Please design the front support of the pin on which a carrier's rear caster beam rocks. Use z from the floor and y from the centreline.

The pin's axis runs lengthwise at y 0, z 50. It turns in a flanged bush, 23 outside, with a radius of up to 1.5 under its flange, which faces rearward. A second support behind the beam holds the other bush, and the two must line up. Worst steady load here is 6.3 kN upward, in reverse with full payload.

The floor plate, z 25 to 37.7, butts against the front face. Two ribs stand over the ends, at y ±114.5 to ±124, with their lower edges at z 55. Cables run sideways over this part and into 30 mm holes in the ribs at z 90. The battery ends 2.3 in front. 300 vehicles a year, dry indoor use.

With 6.3 kN pushing up in the middle and ribs at both ends, I treat this wall as a beam. It is laser-cut S235, 9.53 thick, tumbled and welded to floor and ribs.

It runs the full width to y ±124, from z 25 to 55 at the ends so that it fits under the ribs. Towards the middle it rises to a crown at z 84, 40 wide. That gives 59 of height at the bush, while the sloping shoulders leave the cables a way to the rib holes.

Ignoring the floor plate's help, the moment is 6300 × 238 / 4 = 375 N m. With the 23 hole taken out, the section has about 4500 mm³, so the stress is 83 MPa.

The bush seat has a 1.7 chamfer on the rear face, so the flange seats in spite of its root radius. The seat is reamed after welding, in line with the rear support, since weld pull would otherwise tilt the pin.

The part in build123d (millimetres):

```python
"""Beam wall."""

from build123d import *

T_RIB = 9.53
UP = (0, 0, 1)
AFT = (1, 0, 0)
GROUND = 25
RIB_Y = 114.5
RIB_OUT = RIB_Y + T_RIB
BUSH_D = 23
BUSH_ROOT = 1.5
BUSH_CHAMFER = BUSH_ROOT + 0.2       # in the wall's rear face, so that the flange seats
BEAM_Z = 50
WALL_CROWN = (20, 84)
WALL_SHOULDER = (90, 55)
LEAD_IN = 0.5


def at(x, y, z, out=UP):
    """A place on a face whose outward normal is out."""
    return Plane((x, y, z), z_dir=out).location


def profile(points, plane=Plane.XY, radius=0):
    with BuildSketch(plane) as outline:
        with BuildLine():
            Polyline(*points, close=True)
        make_face()
        if radius:
            fillet(outline.vertices(), radius)
    return outline.sketch


def drill(places, d, depth):
    with Locations(*places):
        Cylinder(d / 2, depth, align=(Align.CENTER, Align.CENTER, Align.MAX), mode=Mode.SUBTRACT)


def lead_in(places, d, size=LEAD_IN):
    """The chamfer at the mouth of a bore."""
    with Locations(*places):
        Cone(d / 2, d / 2 + size, size, align=(Align.CENTER, Align.CENTER, Align.MAX), mode=Mode.SUBTRACT)


def both_sides(points):
    """An outline across the vehicle, from the (y, z) points of its right half."""
    return profile(points + [(-y, z) for y, z in reversed(points)], Plane.YZ)


def bush_seat(mouth):
    drill([mouth], BUSH_D, T_RIB)
    lead_in([mouth], BUSH_D, BUSH_CHAMFER)


WALL_SEAT = at(T_RIB / 2, 0, BEAM_Z, AFT)

with BuildPart() as wall:
    extrude(both_sides([(RIB_OUT, GROUND), (RIB_OUT, WALL_SHOULDER[1]), WALL_SHOULDER, WALL_CROWN]), T_RIB / 2, both=True)
    bush_seat(WALL_SEAT)

result = wall.part
```
